A drum motor hangs in its conveyor by two fixed ends. This piece is the end without a cable. Distances are outward from the bracket's inner face.

- The bracket has an open slot 21 mm wide and takes the trade's end form: 35 mm round, 21 mm across flats, 20 mm long.
- The motor's steel shaft, 14.97 mm across, ends at 14 mm and must be covered from water. It has a flat 6.5 mm off its axis, 10 mm long, centred at 4.5 mm and facing along the slot.
- The drum's end turns 3 mm inside the bracket, with a 47.5 mm opening.
- A turning rubber lip needs a smooth flat to run on at 40 to 42 mm diameter, 4.5 mm inside the bracket.
- Grease from an M6 nipple must reach the room behind that lip. The nipple must be reachable with the drum mounted.
- Load: 1,150 N sideways and up to 9.4 N·m.
- Wash-down with detergent; 10,000 a year.

The cap meets water and carries the drum, so it is stainless 304. Investment casting gives the flats, the flange's taper and the slanted pad directly, leaving the bore, the threads and the flange's back to machine. A cast face, at about Ra 3 µm, would wear the lip, so the back must be cast 0.5 mm proud and turned to Ra 0.8 µm. The program's casting, drawn with machined = False, still lacks this stock: for it, FLANGE_SUNK must be 2 mm instead of 1.5 mm.

The body is the bracket's 35 × 21 × 20 mm form. A flange tapers from 45 to 36 mm over the 3 mm gap, and its flat back reaches 1.5 mm into the drum for the lip.

A 15 mm bore takes the shaft, whose end stops on the bore's floor. A closed end 4.5 mm thick keeps water off it. The M8 set screw goes through a round side, where there is 10 mm of metal; beside the flats there is only 3 mm.

The nipple's pad is on the opposite round side, tilted 20° outward so that a grease gun can reach it. Its drilling meets a groove 3 mm wide and 1.5 mm deep along the bore, which opens at the flange's back.

CAD program (build123d, mm):

```python
"""Shaft cap. z = 0 is the drum's face; the set screw is on +x, the nipple's pad on -x."""

from build123d import *

CAP_D = 35
CAP_FLATS = 21
CAP_L = 20
CAP_EDGE = 0.8
FLANGE_D, FLANGE_TOP_D, FLANGE_H, FLANGE_SUNK = 45, 36, 3, 1.5
CAP_END = FLANGE_H + CAP_L
SET_SCREW_Z, PAD_X, PAD_ANGLE, NIPPLE_BACK = 7.5, 12.5, 20, 6.5
CAP_BORE, CAP_BORE_END, CAP_CORE_D, GREASE_W, GREASE_DEPTH, NIPPLE_TAP = 15, 17, 10, 3, 1.5, 7  # the bore's floor seats on the shaft's end
BASE = (Align.CENTER, Align.CENTER, Align.MIN)
TOP = (Align.CENTER, Align.CENTER, Align.MAX)


def section(*points):
    """Half section to revolve about z, from (radius, z) corners; a third number is the corner's radius."""
    with BuildSketch(Plane.XZ) as half:
        Polygon(*[p[:2] for p in points], align=None)
        for r, z, corner in (p for p in points if len(p) == 3):
            fillet(half.vertices().sort_by_distance((r, z))[0], corner)
    return half.sketch


PAD = Pos(-PAD_X, 0, CAP_END) * Rot(0, PAD_ANGLE - 90, 0)
NIPPLE = PAD * Pos(-NIPPLE_BACK, 0, 0)
machined = True

with BuildPart() as cap:
    with BuildSketch(Plane.XY.offset(FLANGE_H)):
        Circle(CAP_D / 2)
        Rectangle(2 * CAP_D, CAP_FLATS, mode=Mode.INTERSECT)
    extrude(amount=CAP_L)
    with Locations(PAD):
        Box(2 * CAP_D, CAP_D, CAP_L, align=BASE, mode=Mode.SUBTRACT)
    fillet(cap.edges().filter_by(lambda e: e.bounding_box().max.Z > FLANGE_H + 1), CAP_EDGE)
    revolve(section((0, -FLANGE_SUNK), (FLANGE_D / 2, -FLANGE_SUNK), (FLANGE_D / 2, 0), (FLANGE_TOP_D / 2, FLANGE_H), (0, FLANGE_H)), Axis.Z)
    with BuildSketch(Plane.XY.offset(-FLANGE_SUNK)):  # grease groove from the nipple to the seals
        with Locations((1 - CAP_BORE / 2, 0)):
            SlotOverall(2 * GREASE_DEPTH + 2, GREASE_W)
    extrude(amount=FLANGE_SUNK + CAP_BORE_END - 1, mode=Mode.SUBTRACT)
    for d, end in ((CAP_CORE_D, CAP_BORE_END + 1.5), (CAP_BORE, CAP_BORE_END) if machined else (CAP_BORE - 1, CAP_BORE_END - 0.5)):
        with Locations((0, 0, end)):
            Cylinder(d / 2, CAP_END, align=TOP, mode=Mode.SUBTRACT)
    if machined:
        with Locations(Pos(0, 0, SET_SCREW_Z) * Rot(0, 90, 0)):
            Cylinder(4, CAP_D, align=BASE, mode=Mode.SUBTRACT)
        with Locations(NIPPLE):
            Cylinder(3, NIPPLE_TAP, align=TOP, mode=Mode.SUBTRACT)
            Cylinder(2.5, NIPPLE_TAP + 1.5, align=TOP, mode=Mode.SUBTRACT)

result = cap.part
```
